A foam-filled tyre cannot be stretched over a rim's flange, so the inner flange of a delivery robot's wheel has to come off, and this part is that flange. On the wheel's axis, the rim's barrel, 84 mm inside and 100.8 mm outside, ends in a flat face from 85 to 98.8 mm in diameter with four M4 threads on a 92.4 mm circle, the rim's fixed flange on the other side is 122 mm across, and stationary suspension parts up to 73 mm across reach through the middle. The tyre's bead pushes outward on it with up to 600 N when the wheel strikes sideways, in mud, water and road salt; with four wheels to a robot, 400 are needed a year.

The bead needs a flat lip as high as the fixed flange's, so a flat ring of 122 mm outside diameter is enough. It is laser-cut from 4 mm aluminium 5052-H32, which resists salt, then tumbled so that no edge cuts the tyre, and powder-coated.

The bore is 80 mm. That clears the 73 mm of stationary parts by 3.5 mm all round, and leaves 4 mm of metal inside the screw holes. Flush with the rim's 84 mm bore there would be only 2 mm.

Four 4.5 mm holes take M4 screws, which alone hold the ring, as the bead pushes it away from the rim. If the whole 600 N lands beside one screw, about 9.7 mm outside the screw circle, the moment is 5800 N mm. Spreading at 45 degrees from the 7.6 mm screw head, it bends some 27 mm of the ring, less the 4.5 mm hole. At 4 mm thick that is about 97 MPa. Midway between two screws, the bead spreads the load over the quarter of the lip between them, and the ring bends most at the screws: some 5000 N mm on the 16.5 mm of its width beside the hole, or about 115 MPa. 5052-H32 yields at 160 or more, so the lip stays flat. The ring pries against the inner edge of the rim's flat face, 3.7 mm inside the screw circle, so that screw pulls with about 2200 N; an M4 of class 8.8 bears over 4000.

The part in CadQuery (millimetres):

```python
"""Rim ring."""

import cadquery as cq

BEAD_D = 100.8
RIM_D = 122
RIM_BORE = 84
RIM_LIP = 4

result = (
    cq.Workplane("XY")
    .circle(RIM_D / 2)
    .circle(RIM_BORE / 2 - 2)
    .polarArray((BEAD_D + RIM_BORE) / 4, 0, 360, 4)
    .circle(4.5 / 2)
    .extrude(RIM_LIP)
)
```
